Datum: the swivel axis, and heights from the floor.
- Holds the front roller of a 2.5 kg robot vacuum and swings round freely to follow it.
- Roller: 20 mm in diameter, 18 mm long, on a 3 × 28 mm steel pin whose axis is 10 mm up.
- Swivel stem: 4 mm steel shank with a 7 mm head.
- The chassis pocket round it is 40.7 mm across at its narrowest, with its roof 25 mm up. A boss 8 mm across comes down to 24.1 mm round the stem.
- Load: up to 25 N when the robot is set down nose first.
- The robot climbs sills 15 mm high. The 30 degree ramp under its nose ends at the front of the pocket, 12.2 mm up, so edges up to that height arrive from ahead and must not catch.
- Owners take the roller out by hand, without tools, to remove hair.
- 60,000 a year.

Hair and edges shape this part more than load does. I make it a round cap, 39 mm across with a 2 mm wall, so it presents the same outline to the pocket at any angle.

The roller trails by 6 mm. With 8 mm it would reach 18 mm from the axis and touch the wall, whose inside is at 17.5 mm.

Two 2.2 mm cheeks hold the pin in seats that open downward through a neck of 2.6 mm. A slit beside each neck leaves a tongue 2.2 mm thick that bends 0.4 mm over about 10 mm, a strain of 1.2%. Acetal bears that again and again, and also slides on the chassis boss.

The underside is a 32.5 degree cone about the roller. It is 3 mm off the floor in the middle and 12.4 mm at the leading edge, so an edge up to that height is led under the roller. With the 30 degrees of the nose's ramp, the leading edge would be only 11.6 mm up, and an edge of 11.6 to 12.2 mm would pass below that ramp and catch on the upright wall. The stem is pressed into a 3.93 mm bore in the 2.6 mm top. The part is injection-moulded, with a slide pin for the pin's seats.

CAD program (OpenSCAD, mm):

```openscad
// Caster fork. The roller's pin snaps into open slots, and is pulled out with the roller to take hair off.

$fn = 96;

DRAFT = 0.55;
WALL = 2;
RAMP = 32.5;  // steeper than the nose's 30, so that the leading edge clears what passes below the nose
CASTER_TRAIL = 6;
CASTER_R = 10;
FORK_R = 19.5;
FORK_KEEL = 3;
FORK_TOP = 24;

FORK_DRAFT = 1;
FORK_ROUND = 3;
eps = 0.01;

roof = FORK_TOP - WALL;
y = -CASTER_TRAIL;
z = CASTER_R;
entry = [[y - 2.3, 0], [y - 1.05, z - 1.3], [y - 1, roof - 3], [y, roof - 3], [y + 0.15, z], [y + 1.48, z], [y + 2, 0]];
relief = [[y - 4.7, 0], [y - 4.3, roof - 3], [y - 3.2, roof - 3], [y - 3.5, 0]];

// The drafted outside, with its top edge rounded.
module body() {
    round_z = FORK_TOP - FORK_ROUND;
    round_r = FORK_R - (round_z - FORK_KEEL) * tan(FORK_DRAFT) - FORK_ROUND / cos(FORK_DRAFT);
    steps = 24;
    rotate_extrude()
        polygon(concat(
            [[0, FORK_KEEL], [FORK_R, FORK_KEEL]],
            [for (i = [0:steps])
                let (a = FORK_DRAFT + (90 - FORK_DRAFT) * i / steps)
                [round_r + FORK_ROUND * cos(a), round_z + FORK_ROUND * sin(a)]],
            [[0, FORK_TOP]]
        ));
}

module cavity() {
    r = FORK_R - 2;
    height = roof - 0.6 - FORK_KEEL;
    translate([0, 0, FORK_KEEL - eps])
        cylinder(h = height + eps, r1 = r + eps * tan(FORK_DRAFT), r2 = r - height * tan(FORK_DRAFT));
}

// A rib, drawn at the roof and narrowing toward the keel.
module rib(x0, x1, y0, y1) {
    width = x1 - x0;
    length = y1 - y0;
    height = roof - FORK_KEEL;
    inset = 2 * height * tan(DRAFT);
    translate([(x0 + x1) / 2, (y0 + y1) / 2, roof])
        mirror([0, 0, 1])
            linear_extrude(height, scale = [1 - inset / width, 1 - inset / length])
                square([width, length], center = true);
}

module ribs() {
    r = FORK_R - 1.3;
    height = roof - FORK_KEEL;
    intersection() {
        union() {
            for (side = [1, -1])
                rib(side * 10.4 - 1.1, side * 10.4 + 1.1, -FORK_R, FORK_R);
            rib(-1.1, 1.1, y + CASTER_R + 0.6, FORK_R);
        }
        translate([0, 0, FORK_KEEL])
            cylinder(h = height, r1 = r - height * tan(DRAFT), r2 = r);
    }
}

// A cone about the roller, which leads sills under it.
module over_keel() {
    flat = CASTER_R + 0.5;
    far = 3 * FORK_R;
    rim = FORK_KEEL + (far - flat) * tan(RAMP);
    translate([0, -CASTER_TRAIL, 0])
        rotate_extrude($fn = 192)
            polygon([[0, FORK_KEEL], [flat, FORK_KEEL], [far, rim], [far, 2 * FORK_TOP], [0, 2 * FORK_TOP]]);
}

// The pin's way in, and the gap that lets its side spring.
module slots() {
    for (x = [9, -11.8])
        translate([x, 0, 0])
            rotate([90, 0, 90])
                linear_extrude(2.8) {
                    polygon(entry);
                    polygon(relief);
                }
}

difference() {
    intersection() {
        union() {
            difference() {
                body();
                cavity();
            }
            ribs();
        }
        over_keel();
    }
    slots();
    translate([0, 0, FORK_KEEL])
        cylinder(h = FORK_TOP - FORK_KEEL + eps, d = 3.93);
    rotate([90, 0, 90])
        translate([y, z, -12])
            cylinder(h = FORK_R + 12, d = 2.96);
}
```
